Two of these rails, one above and one below, guide the carriers of a curved 45° track segment, so 6,000 are needed a year. Each lies on a flat aluminium seat from radius 220 to 250.5 mm, against a step at 220 mm, over M6 threads at radius 236.5 mm and 0 and ±15.6°; grooved acetal rollers with 60° flanks run along its outer edge, with their grooves' middle 4 mm off the seat and the carriers' path at radius 255 mm. Two rollers, 33 mm apart, press inward with 220 N together and cross to the next rail at the end planes at 4 m/s, in an oiled but often wet place, and one of the rails faces a base plate, so no screw head may stand proud.

Rolling contact and exact joints call for a hard, ground edge. The rail is laser-cut from 42CrMo4, milled, hardened, ground and blackened.

It is 8 mm thick, which puts the V in its middle at the rollers' height and makes one shape serve both places when turned over. The flanks lean 30° each and end in a 2.8 mm flat. They begin at radius 250.5 mm, so the full thickness is supported and only the V overhangs.

Three counterbores, 5.3 mm deep, sink low-head M6 screws of 4 mm head height and leave 2.7 mm under the head. The middle hole is 6.1 mm and places the rail along the arc; the outer ones are 6.6 mm and don't compete with it. The fillet under the screw's head may reach 6.8 mm across, 0.7 mm more than the middle hole and 0.2 mm more than the outer ones, so on a sharp rim the head may not seat flat. Each rim therefore has a 0.4 mm chamfer at the counterbore's floor. It opens the middle hole to 6.9 mm and the outer ones to 7.4 mm, which clears the fillet even where the middle screw sits 0.05 mm off centre and an outer one 0.3 mm, as far as their holes let them. The ground inner edge sets the radius, and an eased corner keeps it off the root of the step.

Each end stands 0.15 mm back from its end plane, so two rails meet with a 0.3 mm gap.

CAD program (FreeCAD, mm):

```python
"""Rail. One rail serves above and below. Its middle lies at z = 0, its counterbores open upward."""

import FreeCAD as App
import Part
from FreeCAD import Vector
from math import cos, radians, sin, tan

SIDES = (1, -1)
HALF = 22.5  # eight segments close a circle
PATH_R = 255
RAIL_GAP = 0.15
STEP_R = 220
BASE_HOLE = 6.6
M6_BORE = 11
RAIL_T, RAIL_TIP, RAIL_FLANK, RAIL_EASE = 8, 2.8, 30, 0.5
RAIL_SCREW_R, RAIL_SCREW_A, RAIL_BORE_DEPTH = 236.5, (-15.6, 0, 15.6), 5.3
RAIL_PILOT = 6.1  # the middle hole fits its screw, and places the rail along the arc
RAIL_RIM = 0.4  # chamfer on each hole at the counterbore's floor, clear of the fillet under the screw's head


def polar(r, a):
    return r * cos(radians(a)), r * sin(radians(a))


RAIL_SCREWS = [polar(RAIL_SCREW_R, a) for a in RAIL_SCREW_A]

RAIL_ROOT_R = PATH_R - (RAIL_T - RAIL_TIP) / 2 / tan(radians(RAIL_FLANK))

t = RAIL_T / 2
profile = [(STEP_R + RAIL_EASE, -t), (RAIL_ROOT_R, -t), (PATH_R, -RAIL_TIP / 2), (PATH_R, RAIL_TIP / 2), (RAIL_ROOT_R, t),
           (STEP_R, t), (STEP_R, RAIL_EASE - t)]
points = [Vector(*polar(r, -HALF), z) for r, z in profile]
face = Part.Face(Part.makePolygon(points + points[:1]))
rail = face.revolve(Vector(0, 0, 0), Vector(0, 0, 1), 2 * HALF)

# wedge whose sides lie RAIL_GAP inside the segment's end planes
apex = Vector(RAIL_GAP / sin(radians(HALF)), 0, -RAIL_T)
corners = [apex + Vector(*polar(2 * PATH_R, side * HALF), 0) for side in SIDES]
wedge = Part.Face(Part.makePolygon([apex, *corners, apex])).extrude(Vector(0, 0, 2 * RAIL_T))
rail = rail.common(wedge)

floor = t - RAIL_BORE_DEPTH
for (x, y), d in zip(RAIL_SCREWS, (BASE_HOLE, RAIL_PILOT, BASE_HOLE)):
    rail = rail.cut(Part.makeCylinder(d / 2, RAIL_T, Vector(x, y, -t)))
    rail = rail.cut(Part.makeCylinder(M6_BORE / 2, RAIL_BORE_DEPTH, Vector(x, y, floor)))
    rail = rail.cut(Part.makeCone(d / 2, d / 2 + RAIL_RIM, RAIL_RIM, Vector(x, y, floor - RAIL_RIM)))

result = rail.removeSplitter()
Part.show(result)
```
